An operator in gloves takes this piece off a wire reel at every change of coil and puts it back without tools. It screws onto a fixed spindle whose M16 end is 24 mm long, the first 4 mm of it a relief groove, and stops against a 25 mm shoulder. The shoulder lies 22 mm in front of the reel's side disc, whose raised rim starts 175 mm from the axis. Between disc and shoulder a brake spring, 36 mm outside, is squeezed to 20 mm and pushes back with about 107 N. The piece must not work loose while the reel turns. Wire, reel and spindle carry the welding voltage. 40 are needed a year.

It has to be a nut, a spring seat and a handle at once. A flat bar of S235, 260 x 50 x 20 mm, does all three. It is laser-cut from plate, then drilled 14 mm and tapped, since so small a hole in 20 mm plate comes rough and tapered from the laser. The program draws the M16 thread as a plain hole of its outside diameter, 16 mm.

The 50 mm width covers the 36 mm spring all round. Of the 20 mm thickness, 16 mm engages the spindle's thread beyond its groove, which is more than a standard M16 nut has. The bar is tightened against the spindle's shoulder, so the spring is always squeezed to the same length and the brake needs no setting.

Two hands about 110 mm from the middle, pushing 90 N each, give 20 N m, enough to seat it firmly. The ends reach 130 mm out, inside the raised rim, and leave 22 mm for gloved fingers behind the bar. The corners are rounded to 12 mm. The long edges, which the hands push on, would come sharp from the laser and cut into the gloves, so the whole outline is broken by 1 mm on both faces. That leaves a flat 48 mm wide, which still reaches 6 mm past the spring on each side.

The bar is steel and so is live with the spindle. The power source is switched off before anyone touches it.

CAD program (FreeCAD, mm):

```python
"""Reel bar. The wing nut that loads the reel's drag brake."""

import FreeCAD as App
import Part
from FreeCAD import Vector

REEL_BAR = (260, 50, 20)
EDGE_BREAK = 1  # all round on both faces, for the hands that push on it

length, width, height = REEL_BAR

bar = Part.makeBox(length, width, height, Vector(-length / 2, -width / 2, 0))
corners = [e for e in bar.Edges if abs(e.CenterOfMass.z - height / 2) < 0.01]
bar = bar.makeFillet(12, corners)

rims = [e for e in bar.Edges if abs(e.CenterOfMass.z - height / 2) > 0.01]
bar = bar.makeChamfer(EDGE_BREAK, rims)

bar = bar.cut(Part.makeCylinder(16 / 2, height))  # M16, drawn at its outside diameter

result = bar
Part.show(result)
```
